At the motor end of a linear module, one block holds the ball screw's thrust bearing. In mm: x outward from the frame's end, y from mid-width, z from the bed.

- Bearing pair 26 x 16, at x 6 to 22, z 21, clamped by an M27 x 1 ring 7.3 long; 800 N thrust both ways. The screw passes through.
- Frame: M4 at (±39, 35.5), M5 at (±11, 4.5), 4 mm pins at (±39, 3.5).
- Cover: M3 screws at (±11, 35.5), held here, tips guiding it.
- Motor flange seats at x 32: 28 mm spigot 2.2 long, M4 at (±20, 7) and (±20, 35).
- Two strip carriers, 14 x 22, centred on (±28.5, 26.5), slide between x 2 and 18.5; M3 screws at (±33, 19) draw them, under 10 mm plugs. Round each carrier's pulley runs a strip 10 wide, at y ±22 to ±32; it enters at z 36 to 37 and leaves at z 22 to 23.
- Buffer, 28 diameter, 8 long, stands 5 proud of x 0.
- Height limit z 40, clear of the bed.
- 1,500 yearly.

Most features face one of two opposite ends, so I mill the block from 6061-T6 bar in two set-ups. At 1,500 a year that avoids a casting tool.

From the motor side come the 28 mm recess, the M27 x 1 thread and the 26 H7 bearing seat on one axis. The seat ends at a shoulder with a 21 mm bore. The buffer's recess leaves this shoulder 3 mm thick. It takes inward thrust; outward thrust goes through the ring into the thread.

From the frame side I cut the carrier pockets, 18.5 mm deep, with 2.6 mm corner radii for the cutter. The buffer snaps past a 27 mm lip into a 27.9 mm seat.

The underside lies at z 0.5, so the frame alone rests on the bed. The M5 heads sit in slots open to the outer end. The cover screws' holes are tapped over their last 8 mm, which holds their tips steady as guides.

CAD program (build123d, mm):

```python
"""Drive block."""

import math
from build123d import *

WIDTH = 90
AXIS = 21
ROW = 27  # strips, to each side of the middle
CORNER_SCREW, FLOOR_SCREW, COVER_SCREW, DOWEL = (39, 35.5), (11, 4.5), (11, 35.5), (39, 3.5)
DOWEL_SLIP = 4.03
PLUG_HOLE = 10
STRIP_W = 10
STRIP_Z = 36
PULLEY_D = 13
PULLEY_X = 6
PULLEY_Z = STRIP_Z - PULLEY_D / 2
CARRIER_W = 14
CARRIER_H = 22
CARRIER_BACK = 9.5
CHEEK = 3
GUIDE_R = 8
CARRIER_SCREW = (33, 19)
TAKE_UP = 3  # a carrier's screw can draw it so much further: 12 mm, or 2%, of each strip
POCKET, POCKET_DEPTH = (ROW + CHEEK / 2, PULLEY_Z + GUIDE_R - CARRIER_H / 2), PULLEY_X + CARRIER_BACK + TAKE_UP
POCKET_W, POCKET_H, POCKET_R = CARRIER_W + 0.15, CARRIER_H + 0.15, 2.6  # the carrier slides in it
RELIEF, RELIEF_DEPTH = (ROW - STRIP_W / 2 + 0.5, POCKET[1] + POCKET_H / 2 - POCKET_R), 11  # clears its round corner from the strip's edge
DRIVE_L = 32
BLOCK_Z = (0.5, 39.5)
BOSS_H, BOSS_W, COVE_R, BLOCK_R = 3, 46, 5, 1.5
COVE_ROOT = BOSS_W / 2 + math.sqrt(COVE_R**2 - (COVE_R - BOSS_H) ** 2)
NOTCH_DEPTH, NOTCH_R, ARCH_W, COVER_SINK = 4.5, 5.5, 9.5, 6.4
END_PLUG = (34, 20.5)
PLUG_HEAD = 1
PLUG_SINK = 12.8
FLOOR_GRIP, COVER_GRIP, CARRIER_SINK = 20, 27, 7.5  # seats of the screw heads
COVER_GUIDE = 8  # so much of each cover screw's hole is tapped, to centre the cover
BUFFER_SEAT = 27.9
BUFFER_SINK = 3
BUFFER_MOUTH = 27
BUFFER_LIP = 1
FIXED_D = 26
FIXED_X = 6
SHOULDER_BORE = 21
RECESS_D, RECESS_DEPTH, FLANGE_SCREW, FLANGE_THREAD = 28, 2.5, (20, 14), 10  # drive face: recess 28 H7, four M4
BEARING_RING_M = 27
BEARING_RING_THREAD = 9.5
PITCH = {3: 0.5, 4: 0.7, 5: 0.8}
SIDES = (-1, 1)
DOWN = (Align.CENTER, Align.CENTER, Align.MAX)
FLANGE_SCREWS = [(s * FLANGE_SCREW[0], e * FLANGE_SCREW[1]) for s in SIDES for e in SIDES]


def pair(place):
    return [(s * place[0], place[1]) for s in SIDES]


def on_end(x, places, way=1):
    """Places (y, z) on a face across the length that looks toward way."""
    return Locations(*[Location((x, y, z), (0, 90 * way, 0)) for y, z in places])


def bored(d, depth, chamfer=0):
    Cylinder(d / 2, depth, align=DOWN, mode=Mode.SUBTRACT)
    if chamfer:
        Cone(d / 2, d / 2 + chamfer, chamfer, align=DOWN, mode=Mode.SUBTRACT)


def drilled(d, depth):
    bored(d, depth)
    with Locations((0, 0, -depth)):
        Cone(0, d / 2, 0.3 * d, align=DOWN, mode=Mode.SUBTRACT)


def tapped(m, depth):
    drilled(m - PITCH[m], depth + 3 * PITCH[m])
    bored(m, depth)


def end_block(length):
    """All but the motor side's bores on the screw's axis and the threads for flange and cover."""
    low, high = BLOCK_Z
    wing = length - BOSS_H
    with BuildPart() as block:
        with BuildSketch(Plane.XY.offset(low)):
            Rectangle(wing, WIDTH, align=(Align.MIN, Align.CENTER))
            Rectangle(length, 2 * COVE_ROOT, align=(Align.MIN, Align.CENTER))
            with Locations(*[(wing + COVE_R, s * COVE_ROOT) for s in SIDES]):
                Circle(COVE_R, mode=Mode.SUBTRACT)
        extrude(amount=high - low)
        fillet([e for e in block.edges().filter_by(Axis.X).group_by(Axis.Z)[0] if abs(e.center().Y) > COVE_ROOT], BLOCK_R)
        with BuildSketch(Plane.YZ.offset(wing)):
            with Locations(*pair((CORNER_SCREW[0] + NOTCH_R, CORNER_SCREW[1] + NOTCH_R))):
                RectangleRounded(4 * NOTCH_R, 4 * NOTCH_R, NOTCH_R)
        extrude(amount=-NOTCH_DEPTH, mode=Mode.SUBTRACT)
        with BuildSketch(Plane.YZ.offset(length)):
            with Locations(*pair((FLOOR_SCREW[0], 0))):
                SlotCenterToCenter(2 * FLOOR_SCREW[1], ARCH_W, rotation=90)
        extrude(amount=FLOOR_GRIP - length, mode=Mode.SUBTRACT)
        with BuildSketch(Plane.YZ), Locations(*pair(POCKET)):
            RectangleRounded(POCKET_W, POCKET_H, POCKET_R)
        extrude(amount=POCKET_DEPTH, mode=Mode.SUBTRACT)
        with BuildSketch(Plane.YZ):
            for y, z in pair(RELIEF):
                SlotCenterPoint((math.copysign(ROW, y), z), (y, z), 2 * POCKET_R)
        extrude(amount=RELIEF_DEPTH, mode=Mode.SUBTRACT)
        for place, d in ((CORNER_SCREW, 4.5), (FLOOR_SCREW, 5.5), (CARRIER_SCREW, 3.4)):
            with on_end(length, pair(place)):
                bored(d, length)
        for x, way in ((0, -1), (wing, 1)):
            with on_end(x, pair(DOWEL), way):
                bored(DOWEL_SLIP, wing, 0.3)
        with on_end(length, pair(COVER_SCREW)):
            bored(COVER_SINK, length - COVER_GRIP, 0.4)
            drilled(3.4, length - COVER_GUIDE)
        with on_end(wing, pair(END_PLUG)):
            bored(PLUG_SINK, PLUG_HEAD)
            bored(PLUG_HOLE, CARRIER_SINK)
        with on_end(0, [(0, AXIS)], -1):
            bored(BUFFER_MOUTH, BUFFER_SINK)
        with on_end(BUFFER_LIP, [(0, AXIS)], -1):
            bored(BUFFER_SEAT, BUFFER_SINK - BUFFER_LIP)
    return block.part


with BuildPart() as block:
    add(end_block(DRIVE_L))
    with on_end(DRIVE_L, [(0, AXIS)]):
        bored(SHOULDER_BORE, DRIVE_L)
        bored(FIXED_D, DRIVE_L - FIXED_X)
        bored(BEARING_RING_M, BEARING_RING_THREAD)
        bored(RECESS_D, RECESS_DEPTH, 0.3)
    with on_end(DRIVE_L, [(y, AXIS + z) for y, z in FLANGE_SCREWS]):
        tapped(4, FLANGE_THREAD)
    with on_end(0, pair(COVER_SCREW), -1):
        bored(3, COVER_GUIDE)

result = block.part
```
